A folding drone arm has to click into its open and folded places, and this spring does it. The arm's hub, 11.6 mm across, turns on a vertical pivot, which is the datum; it has two vee notches, 0.7 mm deep, with flanks at 50° to the rim. The body has an upright seat for each end of the spring, 11 to 12.1 mm either side of the pivot, reaching from 6.1 to 7.2 mm out from it. Between the seats there is free room back to 9.2 mm. Floor and ceiling are 7.4 mm apart, and the spring drops in from above. It must resist the rotor's 6.5 mN·m, yet let the arm fold under less than 3 N at 78 mm. 800,000 are needed a year.

A steel spring with a separate plunger would do this with two pieces. I mould one leaf with its nose on it. Acetal slides well on the hub and stands repeated bending.

The leaf is 24 mm long and 7.2 mm high, and spans 22 mm between its seats. It is 1.3 mm thick in the middle and tapers to 0.9 mm at the ends, which evens out the stress. The nose has the notch's 50° flanks and a rounded tip, and is drawn 0.4 mm too far into the notch, so it presses there and takes up play.

Riding out of a notch bends the leaf about 1 mm. That strains its surface by at most 6 x 1.3 x 1/22², or 1.6%, and takes roughly 12 N. Through the flanks this becomes some 80 mN·m before friction: well above the rotor's torque, and easy by hand. Both ends of the nose are bevelled, so it can be pushed down past the hub either way up.

CAD program (CadQuery, mm):

```python
"""Detent leaf. Lies along x, with its nose toward +z, which points at the pivot; y is upright. The origin is the middle of its face toward the hub, 5.9 mm out from the pivot. It is drawn straight, as moulded; the hub bends it by the preload."""

import math
import cadquery as cq

PLAY = 0.1  # a side, between mouldings that run or nest
NOTCH_DEEP, NOTCH_FLANK = 0.7, 50
LEAF_L = 24
LEAF_T = 1.3
LEAF_END_T = 0.9
LEAF_H = 7.2
LEAF_PRELOAD = 0.4
LEAF_LEAD_IN = 1.4
NOSE_BLEND = 0.35  # along each flank, from the nose's sharp corner


def vee(deep):
    """Half the width of a detent notch or nose of that depth."""
    return deep / math.tan(math.radians(NOTCH_FLANK))


nose = NOTCH_DEEP + PLAY + LEAF_PRELOAD
blend_x = NOSE_BLEND * math.cos(math.radians(NOTCH_FLANK))
blend_z = nose - NOSE_BLEND * math.sin(math.radians(NOTCH_FLANK))

# It tapers from the nose to both ends, so that it is stressed evenly
leaf = (
    cq.Workplane("XZ")
    .moveTo(LEAF_L / 2, -LEAF_T)
    .lineTo(LEAF_L / 2, LEAF_END_T - LEAF_T)
    .lineTo(vee(nose), 0)
    .lineTo(blend_x, blend_z)
    .bezier([(0, nose), (-blend_x, blend_z)], includeCurrent=True)
    .lineTo(-vee(nose), 0)
    .lineTo(-LEAF_L / 2, LEAF_END_T - LEAF_T)
    .lineTo(-LEAF_L / 2, -LEAF_T)
    .close()
    .extrude(LEAF_H / 2, both=True)
)
for end in (1, -1):
    lead_in = (
        cq.Workplane("YZ")
        .polyline([(end * LEAF_H / 2, nose / 4), (end * LEAF_H / 2, nose), (end * (LEAF_H / 2 - LEAF_LEAD_IN), nose)])
        .close()
        .extrude(nose, both=True)
    )
    leaf = leaf.cut(lead_in)

result = leaf
```
